Design the rear console of a cleaning robot: the handle by which a cleaner steers it, and the housing for its controls. Datum: floor under the rear axle; x rearward, y right, z up, in mm.

- Tank's rear wall at x 105, with M6 threads at y ±60, z 1018 and 1046. The lid's hinge fills the space ahead of x 100.
- Control panel: centre x 261, z 1053, leaning 35° from upright, screwed at 290 × 112. Behind it, screen and switches with their nuts fill 258 × 108.
- Thumb switches, M6 with a lead: 166 to each side of the panel's centre and 56 above it.
- Cable gland Ø32 from below at x 150, y 8; a sensor lead at x 150, y 110. Camera leads leave sideways at x 122, z 1000, into pods that fill the space beyond y ±180 ahead of x 150.
- A suction hose lies below z 890.

One person pushes with 200 N, using both hands. Surfaces get wet. 200 a year.

This is a hollow body with a deep hand pocket in each side. Rotational moulding in HDPE makes it in one piece, from a mould that 200 a year can pay for. The wall is 5 mm.

**Grip.** The body is 356 mm wide. Each pocket goes in 42 mm and leaves a bar roughly 30 to 40 mm thick along the panel's edge, which the fingers hook behind. The body's outer edges are rounded by 10 mm or more, so that powder doesn't gather in them. The pocket's rim, which the fingers bear on, is bevelled at 45°. The bevel alone would end at the flank in a sharp edge, so this edge is rounded by 8 mm, and by 3 mm inside, which keeps the wall at 5 mm.

**Load.** The front wall lies flat on the tank, so a push goes straight into it. A 200 N pull would put 50 N on each of the four screws. They sit at almost the hands' height, so there is little tipping.

**Access.** A 262 × 118 mm opening under the panel clears screen and switches, and through it the fitter reaches the four screws. The panel itself is held by M6 rivet nuts in 9 mm holes.

**Leads.** A 32.5 mm hole takes the gland, a 10 mm one the sensor lead, and 13 mm holes the cameras and thumb switches.

CAD program (CadQuery, mm):

```python
"""Console."""

import math
import cadquery as cq

SIDES = (-1, 1)
TANK_WALL = 5
TANK_REAR = 105
CONSOLE = [(TANK_REAR, 905), (205, 936), (288, 946), (314, 978), (208, 1128), (172, 1142), (TANK_REAR, 1134)]
CONSOLE_Y = 178
GRIP_RIM = 8  # radius where a hand pocket's bevel meets the flank: the fingers bear on it
ROUND_STEP = 3  # degrees between the sections that follow a rounded edge
ARC_STEPS = 12  # spans of the spline along a rounded corner


def between(a, b, value, known=0):
    """The other coordinate on the line from a to b."""
    return a[1 - known] + (b[1 - known] - a[1 - known]) * (value - a[known]) / (b[known] - a[known])


def at_y(profile, y):
    """A side profile (x, z), laid on a flat flank."""
    return [(x, y, z) for x, z in profile]


def grown(plan, by):
    """A counter-clockwise polygon with every side moved outward."""
    out = []
    for a, b, c in zip([plan[-1], *plan], plan, [*plan[1:], plan[0]]):
        m, n = (cq.Vector(q[1] - p[1], p[0] - q[0], 0).normalized() for p, q in ((a, b), (b, c)))
        v = cq.Vector(b[0], b[1], 0) + (m + n) * (by / (1 + m.dot(n)))
        out.append((v.x, v.y))
    return out


def area_normal(ring):
    return sum((a.cross(b) for a, b in zip(ring, [*ring[1:], ring[0]])), cq.Vector()).normalized()


def corner_row(ring, radius):
    """Three control points for each rounded corner of a ring, and the corners' weights."""
    n = len(ring)
    ways = [(ring[(i + 1) % n] - ring[i]).normalized() for i in range(n)]
    turns = [ways[i - 1].getAngle(ways[i]) for i in range(n)]
    cuts = [radius * math.tan(t / 2) for t in turns]
    row = [p for i in range(n) for p in (ring[i] - ways[i - 1] * cuts[i], ring[i], ring[i] + ways[i] * cuts[i])]
    return row, [w for t in turns for w in (1, math.cos(t / 2), 1)]


def edge_rows(before, row, after, weights, radius):
    """The three control rows that round the edge along a ring; before or after is None at an end face."""
    normal, rows = area_normal(row), ([], [], [])
    for i in range(0, len(row), 3):
        sides = []
        for c, way in ((i, row[i + 1] - row[i]), (i + 2, row[i + 2] - row[i + 1])):
            way = way.normalized()
            legs = [other[c] - row[c] if other else normal.cross(way) for other in (before, after)]
            square = [leg - way * leg.dot(way) for leg in legs]
            turn = math.pi - square[0].getAngle(square[1])
            cut = max(radius * math.tan(turn / 2), 1)
            sides.append((legs, [cut / s.Length for s in square], math.cos(turn / 2)))
        (legs_a, part_a, cos_a), (legs_b, part_b, cos_b) = sides
        for k, other in enumerate((before, after)):
            if other:
                middle = (other[i + 1] - row[i + 1]) * ((part_a[k] + part_b[k]) / 2)
            else:
                g = legs_a[k].dot(legs_b[k])
                middle = (legs_a[k] * (part_a[k] - g * part_b[k]) + legs_b[k] * (part_b[k] - g * part_a[k])) * (1 / (1 - g * g))
            rows[2 * k].extend(zip((row[i] + legs_a[k] * part_a[k], row[i + 1] + middle, row[i + 2] + legs_b[k] * part_b[k]), weights[i:i + 3]))
        rows[1].extend(zip(row[i:i + 3], (cos_a, weights[i + 1] * (cos_a + cos_b) / 2, cos_b)))
    return rows


def sunk(net, wall, outward, ends):
    """The control net moved inward by one wall; ends gives the normals of the first and the last row's faces."""
    def moved(r, c):
        row, p, end = net[r], net[r][c][0], ends.get(r)
        ruling = (net[r - 1 if r else 1][c][0] - p).normalized()
        if end is not None and abs(ruling.dot(end)) < 0.1:
            return p - end * wall
        normals = [
            ((row[(c + u) % len(row)][0] - p) * u).cross((net[r + v][c][0] - p) * v).normalized() * outward
            for u in SIDES for v in SIDES if 0 <= r + v < len(net)
        ]
        mean = sum(normals, cq.Vector()) * (1 / len(normals))
        move = mean * (-wall / mean.dot(mean))
        miss = sum((n * (-wall - n.dot(move)) for n in normals), cq.Vector())
        a, b, d = (sum((n * n.dot(e) for n in normals), e * 0.03) for e in (cq.Vector(1, 0, 0), cq.Vector(0, 1, 0), cq.Vector(0, 0, 1)))
        move += cq.Vector(miss.dot(b.cross(d)), miss.dot(d.cross(a)), miss.dot(a.cross(b))) * (1 / a.dot(b.cross(d)))
        if end is not None:
            move -= ruling * ((wall + move.dot(end)) / ruling.dot(end))
        return p + move

    return [[(moved(r, c), weight) for c, (_, weight) in enumerate(row)] for r, row in enumerate(net)]


def blend(controls, t):
    """The point at t on the conic of three weighted control points, and its weight."""
    parts = [f * w for f, (_, w) in zip(((1 - t) ** 2, 2 * t * (1 - t), t * t), controls)]
    total = sum(parts)
    return sum((p * part for (p, _), part in zip(controls, parts)), cq.Vector()) * (1 / total), total


def section_edges(row):
    """The rounded corners and straight sides along one control row."""
    edges = []
    steps = [s / ARC_STEPS for s in range(ARC_STEPS + 1)]
    for i in range(0, len(row), 3):
        corner = row[i:i + 3]
        (a, wa), (b, wb), (c, wc) = corner
        edges.append(cq.Edge.makeSpline(
            [blend(corner, t)[0] for t in steps],
            tangents=[(b - a) * (2 * wb / wa), (c - b) * (2 * wb / wc)],
            parameters=steps,
            scale=False,
        ))
        edges.append(cq.Edge.makeLine(c, row[(i + 3) % len(row)][0]))
    return edges


def hull(rings, corners, edges, wall=0.0):
    """A solid lofted through polygons, with a corner radius for each ring and a radius along it (0 leaves an end square). With wall: the room inside it."""
    rings = [[cq.Vector(*p) for p in ring] for ring in rings]
    rows, weights = zip(*(corner_row(ring, r) for ring, r in zip(rings, corners)))
    net, bands = [], []
    for k, radius in enumerate(edges):
        bands += [(len(net) - 1, len(net))] if net else []
        bands += [(len(net), len(net) + 1, len(net) + 2)] if radius else []
        if radius:
            net += edge_rows(rows[k - 1] if k else None, rows[k], rows[k + 1] if k + 1 < len(rows) else None, weights[k], radius)
        else:
            net.append(list(zip(rows[k], weights[k])))
    outward = math.copysign(1, area_normal(rings[0]).dot(sum(rings[-1], cq.Vector()) - sum(rings[0], cq.Vector())))
    if wall:
        net = sunk(net, wall, outward, {0: area_normal(rings[0]) * -outward, len(net) - 1: area_normal(rings[-1]) * outward})

    sections = [net[0]]
    for band in bands:
        if len(band) == 3:
            turn = 2 * math.acos(net[band[1]][0][1])
            steps = math.ceil(math.degrees(turn) / ROUND_STEP)
            columns = list(zip(*(net[r] for r in band)))
            sections += [[blend(column, s / steps) for column in columns] for s in range(1, steps + 1)]
        else:
            sections.append(net[band[1]])
    sections = [section_edges(row) for row in sections]

    faces = [cq.Face.makeFromWires(cq.Wire.assembleEdges(s)) for s in (sections[0], sections[-1])]
    for low, high in zip(sections, sections[1:]):
        faces += [cq.Face.makeRuledSurface(a, b) for a, b in zip(low, high)]
    return cq.Solid.makeSolid(cq.Shell.makeShell(faces))


def slope_seat(a, b, x):
    """On the face from a to b of a side profile that is followed clockwise; the seat's x lies across the robot."""
    return cq.Plane(origin=(x, 0, between(a, b, x)), xDir=(0, 1, 0), normal=(a[1] - b[1], 0, b[0] - a[0]))


def bore(plane, points, d, depth, above=1):
    """Cutters for holes into a face, one at each point."""
    return cq.Workplane(plane).workplane(offset=above).pushPoints(points).circle(d / 2).extrude(-(depth + above))


def console_form(wall):
    """The rear console, with a hand pocket in each side."""
    grip = [(196, 978), (274, 984), (222, 1064), (150, 1046)]
    grip = hull(
        [at_y(grown(grip, -14), CONSOLE_Y - 42), at_y(grown(grip, -7), CONSOLE_Y - 6), at_y(grown(grip, 9), CONSOLE_Y + 10)],
        [9, 14, 26], [5, 8, 0], -wall,
    )

    profile = grown(CONSOLE, -wall)
    # the second corner is hollow, so its radius grows inward
    corners = [12 - wall, 30 + wall, 20 - wall, 20 - wall, 30 - wall, 30 - wall, 12 - wall]
    half = CONSOLE_Y - wall
    form = cq.Workplane("XZ", origin=(0, half, 0)).polyline(profile).close().extrude(2 * half)
    for (x, z), radius in zip(profile, corners):
        form = form.edges(cq.selectors.NearestToPointSelector((x, 0, z))).fillet(radius)
    form = form.faces("|Y").edges().fillet(10 - wall)

    form = form.cut(grip, clean=False).cut(grip.mirror("XZ"), clean=False)
    rims = [e for flank in form.faces("<Y or >Y").vals() for w in flank.innerWires() for e in w.Edges()]
    return form.newObject(rims).fillet(GRIP_RIM - wall)


REAR_WAY = (8, 470)
LEAD_WAY_D = 10
GLAND_D = 32
PANEL_SCREWS = (290, 112)
SWITCH_Y = 113
THUMB_AT = (166, 56)
RIVET_NUT_D = 9

UPPER_BACK = [(side * 60, z) for side in SIDES for z in (1018, 1046)]
PANEL = slope_seat(CONSOLE[4], CONSOLE[3], (CONSOLE[3][0] + CONSOLE[4][0]) / 2)
THUMBS = [(side * THUMB_AT[0], THUMB_AT[1]) for side in SIDES]
UNDERSIDE = slope_seat(CONSOLE[1], CONSOLE[0], 150)
BACK = cq.Plane(origin=(TANK_REAR + TANK_WALL, 0, 0), xDir=(0, 1, 0), normal=(1, 0, 0))

console = console_form(0).cut(console_form(TANK_WALL), clean=False)

# Routed opening for the panel
opening = cq.Sketch().rect(2 * SWITCH_Y + 36, 118).vertices().fillet(12)
console = console.cut(cq.Workplane(PANEL).workplane(offset=-9).placeSketch(opening).extrude(11), clean=False)

panel_screws = [(u * PANEL_SCREWS[0] / 2, v * PANEL_SCREWS[1] / 2) for u in SIDES for v in SIDES]
console = console.cut(bore(PANEL, panel_screws, RIVET_NUT_D, 8), clean=False)
console = console.cut(bore(BACK, UPPER_BACK, 6.6, 8), clean=False)
console = console.cut(bore(UNDERSIDE, [(REAR_WAY[0], 0)], GLAND_D + 0.5, 8), clean=False)
console = console.cut(bore(UNDERSIDE, [(110, 0)], LEAD_WAY_D, 8), clean=False)
for side in SIDES:
    pod_way = cq.Plane(origin=(122, side * CONSOLE_Y, 1000), xDir=(1, 0, 0), normal=(0, side, 0))
    console = console.cut(bore(pod_way, [(0, 0)], 13, 8), clean=False)
console = console.cut(bore(PANEL, THUMBS, 13, 8), clean=False)

result = console
```
